A housing is pressed into its nest from above by a strap that the operator swings aside to load. The strap turns on a 7.9 mm headed pin; measure from its axis. At 212 mm an M4 thumb screw with a 12 mm washer draws the strap down onto a post level with its support at the pin. A foam pad, 30 x 60 mm and centred at 104 mm, pushes back with 200 N, and the rear end must lift about 6 mm before the strap swings. An 8 mm nozzle must reach the housing at 44 and 164 mm. The operator should see the housing through the strap. The pin's head leaves 15.5 mm above the support. Yearly need: 80.

To be seen through, the strap is clear acrylic, milled to 36 x 15 x 244 mm. Bending is greatest under the pad: 200 N x 104 x 108 / 212 mm is 10,600 N mm, and 36 x 15² / 6 = 1,350 mm³, so 7.8 MPa. It bows about 1.3 mm.

An 8.8 mm eye round the pin and a 0.5 mm relief under the short end let the strap rock, so its rear end lifts 6 mm before it swings.

At the thumb screw there is a slot open to one side, so the screw is only loosened, never removed. Its washer drops into a seat 1 mm deep and so locks the strap against swinging out. Two 10 mm holes pass the nozzle with 1 mm all round.

The model, in build123d:

```python
"""Hold down bar. A strap clamp: it swings in over the work about its pin, and the thumb screw draws it down; the washer, in its seat, locks it.

The pin's axis is at y = -174, the thumb screw's at y = 38, and the underside is on z = 0."""

from build123d import *

UP = (0, 0, 1)
CUT = Mode.SUBTRACT
PLATE = 12
CRADLE_Y = (-172, 103)
BAR = (36, 15)
BAR_Y = (-184, 60)
BAR_SLOT = 7
BAR_POST_Y = 38
RISER_T = 20
BAR_PIN_Y = CRADLE_Y[0] - PLATE + RISER_T / 2
BAR_EYE, BAR_PLAY, WASHER_SEAT = 8.8, 0.5, (13, 1)  # with this play the bar tilts 1.7 degrees on its pin, which lifts its rear end 6 mm
CLAMP_Y = -70
NOZZLE_WAY, BIT_WAYS = 10, (CLAMP_Y - 60, CLAMP_Y + 60)  # the nozzle reaches the work through the bar


def facing(point, out, x=None):
    """The place at a point whose z points out."""
    return Plane(point, x_dir=x, z_dir=out).location


def span(x, y, z, mode=Mode.ADD):
    """A box between limits; a single number is a width about the middle."""
    limits = [sorted(s) if isinstance(s, tuple) else (-s / 2, s / 2) for s in (x, y, z)]
    with Locations(tuple(low for low, _ in limits)):
        Box(*(high - low for low, high in limits), align=Align.MIN, mode=mode)


def holes(points, out, d, depth):
    """Holes into the face that looks out."""
    with Locations(*(facing(p, out) for p in points)):
        Cylinder(d / 2, depth, align=(Align.CENTER, Align.CENTER, Align.MAX), mode=CUT)


def rounded(w, h, r, at=(0, 0)):
    with BuildSketch() as sketch:
        with Locations(at):
            RectangleRounded(w, h, r)
    return sketch.sketch


def along_z(sketch, start, end, mode=Mode.ADD):
    extrude(Plane.XY.offset(start) * sketch, end - start, dir=UP, mode=mode)


with BuildPart() as bar:
    along_z(rounded(BAR[0], BAR_Y[1] - BAR_Y[0], 4, (0, sum(BAR_Y) / 2)), 0, BAR[1])
    with BuildSketch():
        with Locations((BAR[0] / 2 - 2, BAR_POST_Y)):  # the slot ends on the thumb screw's shank
            SlotOverall(BAR[0], BAR_SLOT)
    extrude(amount=BAR[1], mode=CUT)
    holes([(0, BAR_POST_Y, BAR[1])], UP, *WASHER_SEAT)
    holes([(0, BAR_PIN_Y, BAR[1])], UP, BAR_EYE, BAR[1])
    span(BAR[0], (BAR_Y[0], BAR_PIN_Y), (0, BAR_PLAY), CUT)  # it rocks on this edge
    holes([(0, y, BAR[1]) for y in BIT_WAYS], UP, NOZZLE_WAY, BAR[1])

result = bar.part
```
